The left wing of a 3.4 kg aircraft needs its roll control surface, which swings 22° up and 28° down about a 291 mm hinge line in the wing's upper face, in an opening that is 1 mm longer at each end and begins 0.6 mm ahead of the line. It continues the wing's section, about 15.6 mm thick at the line inboard and 14 mm outboard, to an edge 3.2 mm thick some 55 mm aft; measured from the inboard end, nylon hinges 16 mm wide, with leaves reaching 14 mm aft and 2.4 mm knuckles, sit at 29, 160 and 262 mm, and a control horn at 113 mm has a 26 x 20 mm base starting 2 mm aft of the line and a 1.6 mm keel that goes 4.5 mm deep. The servo can push the horn with 19 N at 18 mm height; 1,000 a year, flown outdoors.

With the hinge line in the upper face, the top gap stays small and the lower part of the nose must make way when the surface goes down. The nose therefore starts 0.6 mm behind the line, drops 1.5 mm square, and then slopes back at 30°. That clears the 28° of travel by 2°.

The piece is one steam-moulded foam part, 291 mm long, which leaves 1 mm free at each end. Its 3.2 mm trailing edge matches the wing's.

Three shallow seats, 16.6 mm wide, take the hinge leaves, with their floors 1.2 mm below the line to suit the knuckles' radius. The horn has a seat of its own and a 1.8 mm slot for its keel. The servo's 19 N at 18 mm makes 0.34 N m, and base and keel together spread it into the foam, so that it does not hang on a surface bond alone.

CAD program (build123d, mm):

```python
"""Left aileron."""

import functools
import math
from types import SimpleNamespace
from build123d import *

GLUE = 0.1  # bond line
SUBTRACT, INTERSECT = Mode.SUBTRACT, Mode.INTERSECT
EDGE = 3.2  # thickness of the foam's trailing edges
WING = [  # y, x of the leading and the trailing edge, z of the leading and the trailing edge, thickness, camber
    (100, 286, 527, 138, 121, 30, 5), (310, 286, 527, 138, 121, 30, 5), (725, 323, 529, 180, 172, 22, 4)]
WING_TIP = [WING[-1], (748, 332, 529, 184, 175, 21, 4), (770, 349, 529, 186, 178, 18, 3), (786, 371, 529, 187, 180, 14, 2),
            (796, 397, 529, 186, 181, 9, 1), (800, 425, 527, 185, 181, 6, 0)]
AILERON_FROM, AILERON_TO, AILERON_THROW = (473, 417), (473, 706), (-22, 28)  # hinge line x, y; up, down
AILERON_SERVO, AILERON_ROD = (402, 516), 65
HINGE_GAP = 0.6
HINGE_LAND = 1.5
HINGE_SINK = 0.3
LEAF_L = 14
LEAF_W = 16
KNUCKLE_D = 2.4
HINGE_PLACES = (0.1, 0.55, 0.9)  # along the surface
HORN_HOLE = (2, 18)
HORN_T = 1.6
HORN_BASE = (2, 28, 20)
HORN_KEEL = [(6.5, 0), (7.5, -4.5), (22, -3), (23, 0)]  # x, z: the blade goes on under the base, into a slot in the foam
ARM_R = 18
SERVO = SimpleNamespace(length=27, thick=10, height=24, axis=8, lugs=34, lug_t=1.6, arm=15.5, depth=6.5, lead=-8)  # about the middle of its case
COVER_T = 1
TRAY_DEEP = 12.7
TRAY_WALL = 1.2
SERVO_PLUG, SERVO_PLUG_AT = (12, 3.7, 6.5), (2, 16)  # beside the servo, so that it can be changed


def foil_z(row, u, side, edge=EDGE):
    """Height of a four-digit aerofoil at the fraction u of its chord: side 1 above, -1 below, 0 on its mean line."""
    _, _, _, z_lead, z_trail, thick, camber = row
    half = 5 * thick * (0.2969 * math.sqrt(u) - 0.126 * u - 0.3516 * u ** 2 + 0.2843 * u ** 3 - 0.1036 * u ** 4) + edge / 2 * u ** 2
    return z_lead + (z_trail - z_lead) * u + camber * 4 * u * (1 - u) + side * half


def foil(row, edge=EDGE):
    y, lead, trail = row[:3]
    places = [(1 - math.cos(k * math.pi / 20), 1 if k > 0 else -1) for k in range(-10, 11)]
    points = [Vector(lead + (trail - lead) * u, y, foil_z(row, min(u, 1), side, edge)) for u, side in places]
    return Wire([Edge.make_spline(points, parameters=list(range(21))), Edge.make_line(points[-1], points[0])])


def panel(rows, tip):
    return Solid.make_loft([foil(r) for r in rows], ruled=True).fuse(Solid.make_loft([foil(r) for r in tip]))


@functools.cache
def wing_skin():
    return panel(WING, WING_TIP)


def on_panel(rows, x, y, side):
    """The point of a panel's upper or lower face at x, y, and the way aft along that face."""
    a, b = next((a, b) for a, b in zip(rows, rows[1:]) if y <= b[0])
    row = [p + (q - p) * (y - a[0]) / (b[0] - a[0]) for p, q in zip(a, b)]
    ahead, here, behind = (Vector(v, y, foil_z(row, (v - row[1]) / (row[2] - row[1]), side)) for v in (x - 5, x, x + 5))
    return here, (behind - ahead).normalized()


def frame(origin, y_dir, aft):
    """A plane with its y along y_dir, and its x as near to aft as it can be."""
    z_dir = Vector(aft).cross(Vector(y_dir)).normalized()
    return Plane(origin, Vector(y_dir).cross(z_dir).normalized(), z_dir)


def moved(plane, x=0, y=0, z=0):
    return Plane(plane.from_local_coords((x, y, z)), plane.x_dir, plane.z_dir)


def side_view(y=0):
    """Sketches in x and z; a negative amount extrudes toward the right wing."""
    return Plane.XZ.offset(-y)


def brick(x0, x1, y0, y1, z0, z1, plane=Plane.XY):
    return Solid.make_box(x1 - x0, y1 - y0, z1 - z0, moved(plane, x0, y0, z0))


def control(rows, hinge_from, hinge_to, throw, bay_at, bay_side, pitch):
    """Hinge, servo bay and four-bar of one control surface, in its panel's coordinates."""
    start, end = (on_panel(rows, *p, 1)[0] - Vector(0, 0, HINGE_SINK) for p in (hinge_from, hinge_to))
    span = (end - start).normalized()
    middle = [(a + b) / 2 for a, b in zip(hinge_from, hinge_to)]
    hinge = frame(start, span, on_panel(rows, *middle, 1)[1])
    at, aft = on_panel(rows, *bay_at, bay_side)
    bay = moved(frame(at, span * -bay_side, aft), z=0.2)
    shaft = bay.from_local_coords((SERVO.axis, 0, SERVO.depth)) + span * SERVO.arm
    sx, along, sz = hinge.to_local_coords(shaft)

    def arm_angle(down):
        horn = Vector(*HORN_HOLE).rotate(Axis.Z, -down)
        reach = horn - Vector(sx, sz)
        return math.degrees(math.atan2(reach.Y, reach.X) + math.acos((ARM_R ** 2 + reach.length ** 2 - pitch ** 2) / (2 * ARM_R * reach.length)))

    arm = hinge.x_dir.rotate(Axis((0, 0, 0), span), -arm_angle(0))
    tip, eye = shaft + arm * ARM_R, hinge.from_local_coords((HORN_HOLE[0], along, HORN_HOLE[1]))
    return SimpleNamespace(
        hinge=hinge, length=(end - start).length, throw=throw, bay=bay, horn=moved(hinge, y=along),
        servo=Plane(bay.from_local_coords((0, 0, SERVO.depth)), bay.x_dir, span), arm=Plane(shaft, arm, span),
        plug=moved(bay, SERVO_PLUG_AT[0], bay_side * SERVO_PLUG_AT[1], TRAY_DEEP - TRAY_WALL - SERVO_PLUG[2]),
        cover=Plane(bay.from_local_coords((0, 0, COVER_T / 2)), bay.x_dir, span),
        rod=Plane(tip, eye - tip, span), eye=Plane(eye, tip - eye, span), swing=[arm_angle(0) - arm_angle(a) for a in throw])


def leaves(surface):
    return [moved(surface.hinge, y=surface.length * part) for part in HINGE_PLACES]


AILERON = control(WING, AILERON_FROM, AILERON_TO, AILERON_THROW, AILERON_SERVO, -1, AILERON_ROD)


def leaf_seats(surface):
    return [brick(-LEAF_L - 0.3, LEAF_L + 0.3, -LEAF_W / 2 - 0.3, LEAF_W / 2 + 0.3, -KNUCKLE_D / 2, 5, place) for place in leaves(surface)]


def flap(panel_skin, surface):
    """An aileron or ruddervator about its hinge line; its nose is bevelled for the throw downward."""
    local = lambda shape: surface.hinge.to_local_coords(shape)
    bevel = math.tan(math.radians(surface.throw[1] + 2))
    with BuildPart() as piece:
        with BuildSketch(side_view()):
            Polygon((HINGE_GAP, 10), (HINGE_GAP, -HINGE_LAND), (HINGE_GAP + 30 * bevel, -HINGE_LAND - 30), (100, -HINGE_LAND - 30), (100, 10), align=None)
        extrude(amount=surface.length, dir=(0, 1, 0))
        add(local(panel_skin), mode=INTERSECT)
        add([local(seat) for seat in leaf_seats(surface)], mode=SUBTRACT)
        start, end, width = HORN_BASE
        add(local(brick(-1, end + 0.3, -width / 2 - 0.3, width / 2 + 0.3, -KNUCKLE_D / 2, 5, surface.horn)), mode=SUBTRACT)
        with BuildSketch(side_view(local(surface.horn.origin).Y)):
            Polygon(*HORN_KEEL, align=None)
            offset(amount=GLUE, kind=Kind.INTERSECTION)
        extrude(amount=HORN_T / 2 + GLUE, both=True, mode=SUBTRACT)
    return piece.part


@functools.cache
def make_right_aileron():
    return flap(wing_skin(), AILERON)


piece = make_right_aileron()

with BuildPart() as left:
    add(mirror(piece, Plane.XZ, mode=Mode.PRIVATE))

result = left.part
```
